- Job: holds a drone's flight controller, up to 38 x 60 mm and 50 g, on soft mounts above the power board.
- Datum: centre of the tray, y lengthwise.
- Four rubber mounts at (±23, ±37.5) mm. Each has a 5.5 mm neck, made for sheet 1.5 mm thick, and an 8.5 mm lip that spreads on top.
- Four screws lie below at (±23, ±20) mm. A straight 1.5 mm hex key must reach them with the tray in place.
- Worst load: 2 N from the controller in a 4 g landing.
- Needed: 2,000 a year, as cheap and light as will do.

Two newtons at the middle of a 75 mm span is 38 N mm. On a 43 mm wide, 1.5 mm sheet that is only 2.3 MPa, so strength doesn't choose the material. Phenolic laminate is lighter than glass-epoxy and routs as easily, and 1.5 mm is what the mounts grip.

The key sets the width. Its corners reach in to 22.1 mm from the centreline, so the body stops at 21.5. The mounts lie further out than that, so each corner gets a diagonal ear with a 5.5 mm radius round its hole. This supports the whole 8.5 mm lip and leaves 2.75 mm of sheet beside the hole. The ears blend into the body with 5 mm radii and stay clear of the key. The body is 67 mm long, and a 60 mm controller fits between the lips.

The model, in CadQuery:

```python
"""Tray."""

import math
import cadquery as cq

THIN_T = 1.5
TRAY_W, TRAY_L = 43, 67
TRAY_EARS, TRAY_EAR_R = (46, 75), 5.5
EAR_BLEND = 5
DAMPER_NECK = 5.5
QUADRANTS = ((1, 1), (-1, 1), (-1, -1), (1, -1))


def corners(pitch):
    """The four points of a rectangular hole pattern."""
    return [(i * pitch[0] / 2, j * pitch[1] / 2) for i, j in QUADRANTS]


def eared_plate(width, length, ears, ear_r, thickness):
    """A rectangle with a diagonal ear and a damper hole at each corner."""
    plate = cq.Workplane("XY").rect(width, length).extrude(thickness)
    for (x, y), (i, j) in zip(corners(ears), QUADRANTS):
        ear = (
            cq.Workplane("XY")
            .center(x - i * ear_r, y - j * ear_r)
            .slot2D(2 * ear_r * math.sqrt(2) + 2 * ear_r, 2 * ear_r, 45 * i * j)
            .extrude(thickness)
        )
        plate = plate.union(ear)

    def is_root(edge):
        c = edge.Center()
        return abs(abs(c.x) - width / 2) < 0.001 or abs(abs(c.y) - length / 2) < 0.001

    return (
        plate.edges("|Z")
        .filter(is_root)
        .fillet(EAR_BLEND)
        .faces(">Z")
        .workplane(origin=(0, 0, thickness))
        .pushPoints(corners(ears))
        .hole(DAMPER_NECK)
    )


result = eared_plate(TRAY_W, TRAY_L, TRAY_EARS, TRAY_EAR_R, THIN_T)
```
